Job: the shaft that sets a pipette's volume and passes the thumb's push to the piston rod.

Heights are from the underside of the volume nut, plunger up, at full volume. The nut is threaded M5 × 0.5, 8 mm high, and cannot turn. The shaft must stop against its underside at full volume, and screw down 13.75 mm from there. A counter ring with a hexagonal hole, 6.16 mm across flats, lies from −23 to −19.8 mm. It must turn with the shaft while shaft and nut slide down together; screwing and sliding between them lower the shaft by 18 mm at most. The piston rod's flat end, 1.4 mm across, bears up on the shaft at −28.5 mm. On top goes a hub whose lower face lies at 21.75 mm, with a bore 4 mm wide and 11.8 mm deep, and a cross hole for a 1.5 mm pin at 31.2 mm.

Push 20 N, torque 25 N·mm. Make 20,000 a year.

One piece has to be key, screw and push rod, so I start from 6 mm hexagon bar in free-cutting stainless 303. The bar's own flats drive the counter ring, and only the upper half needs turning.

The hexagon is 28.5 mm long. After the full 18 mm slide its upper end still stands 1.8 mm above the ring's hole, so the drive is never lost. Its shoulder meets the nut and is the full-volume stop. A relief 4.2 mm in diameter and 1.5 mm wide lets the M5 × 0.5 thread run out before that shoulder.

The thread reaches up to 50.25 mm from the foot: 8 mm of nut plus 13.75 mm of adjustment. Above it a 3.9 mm stub, 11.5 mm long, enters the hub. A 1.5 mm cross hole takes the pin; 25 N·mm across 3.9 mm loads it with only 6.4 N a side.

The foot is faced flat, so the rod can push anywhere on it without shifting the stroke.

The model, in OpenSCAD:

```openscad
// Spindle. Its foot is at z = 0; at full volume the nut's underside is at z = 28.5.
// SPINDLE_Z, NUT_Z, HUB_Z and HUB_PIN_Z are heights from the foot of the pipette's handle.

$fn = 96;

LEAD = 0.5;
TURNS = 27.5;
SPINDLE_Z = 46;
HEX = 6;
SPINDLE_D = 5;
STUB_D = 3.9;
STUB_L = 11.5;
RELIEF_D = 4.2;
RELIEF_W = 1.5;
NUT_Z = 74.5;
NUT_H = 8;
HUB_PIN_Z = 105.7;
HUB_Z = NUT_Z + NUT_H + TURNS * LEAD;
PIN_D = 1.5;
eps = 0.01;

shoulder = NUT_Z - SPINDLE_Z;
seat = HUB_Z - SPINDLE_Z;
r = SPINDLE_D / 2;
root = RELIEF_D / 2;
stub = STUB_D / 2;

// a flat foot for the piston rod, hexagon key, M5 x 0.5 and a cross-drilled stub
module spindle() {
    difference() {
        union() {
            cylinder(r = HEX / 2 / cos(30), h = shoulder, $fn = 6);
            rotate_extrude()
                polygon([
                    [0, shoulder - eps],
                    [root, shoulder - eps],
                    [root, shoulder + RELIEF_W],
                    [r, shoulder + RELIEF_W],
                    [r, seat - 0.3],
                    [r - 0.3, seat],
                    [stub, seat],
                    [stub, seat + STUB_L - 0.3],
                    [stub - 0.3, seat + STUB_L],
                    [0, seat + STUB_L]
                ]);
        }
        translate([0, 0, HUB_PIN_Z - SPINDLE_Z])
            rotate([90, 0, 0])
                cylinder(d = PIN_D, h = HEX, center = true);
    }
}

spindle();
```
